- A contrasting centre for the round trim on a toy dog's hip, for looks only. There is one each side, so 200,000 a year.
- It lies in a recess of the trim, 19.7 mm across and 1.2 deep, with a flat floor.
- A bar in the trim's colour stands in the middle of that floor: 11 long, 3.2 wide, with round ends, 2.0 high. It must show through.
- Held by thin transfer tape on the floor. Fingernails will try its edge.
- It may stand up to 0.5 mm over the trim.

Two colours without paint means two mouldings, so this is a small ABS disc in the second colour.

It is 19.4 across, which leaves 0.15 all round: enough to drop in, too little for a fingernail. A slot of 11.2 x 3.4 fits over the bar with 0.1 a side. The bar shows through it and also stops the disc from turning, so the tape only has to hold it down.

The rim is 1.5 thick and stands 0.3 over the trim. Inside a rim about 0.8 wide the face is dished by 0.4, down to 1.1. The dish gives the flat part some shadow and lets the bar stand 0.9 clear of it, so it reads from a distance. The back is plain and flat, for full contact with the tape. All edges draw one way, so a simple two-plate mould with many cavities will do.

The model, in FreeCAD:

```python
"""Hip disc."""

import math
import FreeCAD as App
import Part
from FreeCAD import Vector

HIP_TRIM = (14.6, 9.7, 0)
TRIM_T, BAR_LONG, BAR_WIDE = 1.2, 11, 3.2


size = HIP_TRIM

disc = Part.makeCylinder(size[1], TRIM_T + 0.3)

r = size[1] - 1.8
dish = Part.makeCone(r, r + 0.5 * math.tan(math.radians(68)), 0.5, Vector(0, 0, TRIM_T - 0.1))
disc = disc.cut(dish)  # dished inside a narrow rim

r = (BAR_WIDE + 0.2) / 2
end = (BAR_LONG + 0.2) / 2
x = end - r
slot = Part.Wire([
    Part.LineSegment(Vector(-x, -r, 0), Vector(x, -r, 0)).toShape(),
    Part.Arc(Vector(x, -r, 0), Vector(end, 0, 0), Vector(x, r, 0)).toShape(),
    Part.LineSegment(Vector(x, r, 0), Vector(-x, r, 0)).toShape(),
    Part.Arc(Vector(-x, r, 0), Vector(-end, 0, 0), Vector(-x, -r, 0)).toShape(),
])
disc = disc.cut(Part.Face(slot).extrude(Vector(0, 0, TRIM_T)))

result = disc
Part.show(result)
```
